Two equal pieces together close the cable well at the lower end of a robot's upper arm, and this is one of them; 400 are needed a year. Seen from the hub's centre, with x along the arm, the flat rim follows a 103 mm radius and runs through a concave 151 mm radius into a bar 112 mm wide, the well ends at a solid wall that begins at x = 125 mm, and M4 threads lie at 97 mm radius, 75° and 165° to each side of x, and at x = 134 mm, 28 mm to each side. Three cables of 14, 10 and 4 mm leave at the centre through a split rubber ring made for a 40 mm hole in 2 mm sheet, and they must stay plugged in when the well is opened; the only load is a hand or a brush of the cables. The 14 mm cable carries 220 V, so the piece must be earthed through the arm: faces that are bolted together stay bare of paint.

The cables stay plugged in, so a whole lid can't come off over them. The joint therefore runs along the arm's middle line through the cable hole, and each piece carries half of the 40 mm hole. The two close on the rubber ring from the sides, with 0.2 mm between them.

The ring asks for 2 mm sheet, and with hardly any load that is enough. I take 5052-H32 aluminium, cut by laser, tumbled and painted on the outer face only; the face that lies on the arm stays bare and earths the piece. It stays flat, so there is nothing to bend.

The outer edge follows the rim. At the far end the piece runs to x = 143 mm, which laps 18 mm on the solid wall. Three 4.5 mm holes take M4 screws: two on the hub's rim and one in the middle of the lap. The threads lie symmetrically about the joint, so the same piece turned over makes the other half, and one cutting file serves both. Only the paint differs: 200 of the year's 400 get it on one face and 200 on the other.

The model, in OpenSCAD:

```openscad
// Channel cover.

$fn = 360;

CLEAR_M4 = 4.5;
ARM_HALF = 57;
HUB2_R = 104;
HUB2_BLEND = 150;
SHEET = 2;
BACK_START = 125;
COVER_LAP = 18;
GROMMET_HOLE = 40;
INSET = 1;
EDGE_GAP = 0.1;
eps = 0.1;

x0 = -HUB2_R;
x1 = BACK_START + COVER_LAP;

RIM_SCREWS = [for (a = [75, 165]) (HUB2_R - 7) * [cos(a), sin(a)]];
LAP_SCREWS = [[BACK_START + COVER_LAP / 2, 28]];
CHANNEL_SCREWS = concat(RIM_SCREWS, LAP_SCREWS);

function arc(centre, r, from, to) =
    let (n = ceil(abs(to - from) / 360 * $fn))
    [for (k = [0:n]) let (a = from + (to - from) * k / n) centre + r * [cos(a), sin(a)]];

// Half of the hub, blended into a straight bar.
module arm_plan(inset) {
    along = sqrt(pow(HUB2_R + HUB2_BLEND, 2) - pow(ARM_HALF + HUB2_BLEND, 2));
    blend = [along, ARM_HALF + HUB2_BLEND];
    tangent = atan2(blend[1], blend[0]);
    hub_arc = arc([0, 0], HUB2_R - inset, 180, tangent);
    blend_arc = arc(blend, HUB2_BLEND + inset, tangent + 180, 270);

    polygon(concat(
        hub_arc,
        [for (k = [1:len(blend_arc) - 1]) blend_arc[k]],
        [[along, 0]]
    ));
}

module cover() {
    difference() {
        linear_extrude(SHEET)
            intersection() {
                arm_plan(INSET);
                translate([x0, EDGE_GAP])
                    square([x1 - x0, HUB2_R - EDGE_GAP]);
            }

        translate([0, 0, -eps])
            cylinder(d = GROMMET_HOLE, h = SHEET + 2 * eps);

        for (p = CHANNEL_SCREWS)
            translate([p[0], p[1], -eps])
                cylinder(d = CLEAR_M4, h = SHEET + 2 * eps);
    }
}

cover();
```
